Each leg of a drone's landing gear is braced by a stay. We need the part that grips the leg and holds the stay's lower end. Two of the same part, face to face, make one set, and four sets go on a drone.

- The leg is a 22 × 2 mm aluminium tube. It must not be drilled, since it is most stressed in bending.
- The stay ends in a flat tongue, 3 mm thick and 18 mm wide, with a 5.5 mm hole. The hole lies 24.5 mm from the leg's axis, and the tongue lies in the plane where the two parts meet.
- The stay runs at about 20° to the leg. In a hard landing it may carry 1.6 kN, most of it along the leg, and must not slip.
- Depots replace bent legs with hand tools, outdoors and in salty dirt.
- 960 a year.

Without a hole in the leg, friction must hold the stay. Along the leg the load is 1.6 × cos 20° = 1.5 kN. At a friction of 0.15 on both halves, that needs 5 kN of grip. Two M5 screws at 4 kN each give up to 8 kN, less what presses on the stay's tongue, so slip is still to be tested.

Each half is profiled from a block of 6061-T6 and is 18 mm long. Its bore is 22 mm and its outside 29 mm, which leaves 3.5 mm of wall. The halves stand 3 mm apart, so the stay's tongue fits between one pair of ears and is clamped by the same screw that grips the leg.

The ears are 8 mm thick. One has a 5.5 mm hole and the other an M5 thread, so two like halves screw together without nuts and one part number serves all. Eight millimetres of thread is 1.6 diameters. Rounded corners of 3.5 mm, where the ears leave the ring, ease the bending there.

CAD program (build123d, mm):

```python
"""Leg clamp. One of two like halves; one ear is drilled, the other tapped, and one pair of ears takes the stay."""

from build123d import *

CLEAR = {3: 3.4, 4: 4.5, 5: 5.5, 6: 6.6, 10: 10.5}
SKID_D = 22
LEG_CLAMP_L = 18
LEG_CLAMP_D = 29
LEG_CLAMP_EAR = 8
LEG_CLAMP_SCREW = 24.5
LEG_CLAMP_SPAN = 60
STAY_WALL = 1.5


def facing(origin, z_dir, x_dir=None):
    return Plane(origin, x_dir=x_dir, z_dir=z_dir).location


def half_clamp_outline(bore, outside, gap, ear, span):
    """Half a collar above the x axis, with an ear to each side."""
    with BuildSketch() as outline:
        Circle(outside / 2)
        RectangleRounded(span, gap + 2 * ear, 1.5)
        fillet([v for v in outline.vertices() if abs(Vector(v).length - outside / 2) < 0.01 and abs(v.Y) > 1], 3.5)
        Circle(bore / 2, mode=Mode.SUBTRACT)
        with Locations((0, gap / 2)):
            Rectangle(4 * outside, outside, align=(Align.CENTER, Align.MIN), mode=Mode.INTERSECT)
    return outline.sketch


def leg_clamp_outline():
    return half_clamp_outline(SKID_D, LEG_CLAMP_D, 2 * STAY_WALL, LEG_CLAMP_EAR, LEG_CLAMP_SPAN)


with BuildPart() as half:
    extrude(leg_clamp_outline(), LEG_CLAMP_L / 2, both=True)
    for side, d in ((1, CLEAR[5]), (-1, 5)):
        with Locations(facing((side * LEG_CLAMP_SCREW, 0, 0), (0, 1, 0))):
            Cylinder(d / 2, LEG_CLAMP_D, mode=Mode.SUBTRACT)

result = half.part
```
